A way cover's wipers sit on 0.5 mm steel carriers that are pushed in by hand between two nested boxes, and 3,960 of these catches a year hold them there. Distances run rearward from the outer box's front edge: the carrier lies flat against the inside of that box and ends at 30 mm, with a window 11 mm wide and 2.6 mm long centred at 18 mm, and the wiper's body ends at 15 mm. The inner box passes 2.5 mm below the outer sheet; wiper drag pulls forward with up to 20 N on each catch, yet a hand must be able to pull the carrier out, in coolant.

The catch is a leaf spring of 0.8 mm stainless strip, 10 mm wide to suit the window. A flat foot about 8 mm long is spot welded to the outer box behind the carrier. The weld begins at 32 mm, close behind the step, because the strip bends from there: further back, the catch is weaker. A step then lowers the arm under the carrier and stops its rear edge at 30 mm.

The nose rises 0.4 mm into the window. Its flanks slope at 30 degrees, so it lets go under a firm pull. A 1.6 mm flare in front leads the carrier in, and stays 0.9 mm above the inner box.

To release, the strip bends 0.4 mm on top of 0.15 mm of preload, over the 14 mm from nose to weld: 3 × 193,000 × 0.8 × 0.55 / (2 × 14²) = 650 MPa. Soft 304 would stay bent, so the strip is half-hard, which yields at 760 MPa or so. The blank is laser cut and formed on a multi-slide, with 0.8 mm inside bend radii and the arm bent 0.15 mm further than it sits, for preload. With no carrier in, the nose rests on the sheet, and the flare still leaves over 0.7 mm for the carrier's 0.5 mm.

The pull peaks where the straight flank ends, with the nose 0.19 mm down: 193,000 × 10 × 0.8³ × (0.19 + 0.15) / (4 × 14³) = 31 N on the arm, times 0.82 for the slope and a friction of 0.1 in coolant, is about 25 N against a drag of 20 N. Strip of 0.5 mm would not hold the wiper: its flank ends at 0.27 mm, and by the same sum it lets go at about 5 N without preload. Preload alone would have to be about 0.84 mm, which takes that strip to 920 MPa, past yield. The release pull, by hand and in coolant, is still to be tested: the longest carrier has four catches, about 100 N if all let go at once.

The part in build123d (millimetres):

```python
"""Wiper clip. Spot welded inside the shell. Its nose snaps into a carrier's window, and lets go at a pull of about 25 N"""

from math import cos, radians, tan
from build123d import *

BEND_R = {0.5: 0.5, 0.8: 0.8, 1.5: 1.5, 3: 4}  # inside radius by thickness
CARRIER_T = 0.5
CARRIER_LAP = 30
CLIP_T = 0.8  # half-hard strip, drawn as it sits; the arm is formed 0.15 further up, for preload
CLIP_W, CLIP_FOOT, CLIP_NOSE, CLIP_FLARE, CLIP_RAMP, CLIP_CATCH = 10, 10, 18, 1.6, 30, 0.4


def clip_line():
    """Flare, nose, arm, a joggle that stops the carrier's rear edge, foot."""
    ramp, foot, arm = radians(CLIP_RAMP), -CLIP_T / 2, -CARRIER_T - CLIP_T / 2
    nose = arm + CLIP_CATCH + (BEND_R[CLIP_T] + CLIP_T / 2) * (1 / cos(ramp) - 1)
    root = CARRIER_LAP + CLIP_T / 2
    return [(CLIP_NOSE - CLIP_FLARE, nose - CLIP_FLARE * tan(ramp)), (CLIP_NOSE, nose), (CLIP_NOSE + (nose - arm) / tan(ramp), arm),
            (root, arm), (root + CARRIER_T / tan(ramp), foot), (CARRIER_LAP + CLIP_FOOT, foot)]


def bent_section(line, thickness):
    with BuildSketch() as section:
        with BuildLine():
            FilletPolyline(*line, radius=BEND_R[thickness] + thickness / 2)
        trace(line_width=thickness)
    return section.sketch


with BuildPart() as clip:
    with BuildSketch(Plane.YZ):
        add(bent_section(clip_line(), CLIP_T))
    extrude(amount=CLIP_W / 2, both=True)

result = clip.part
```
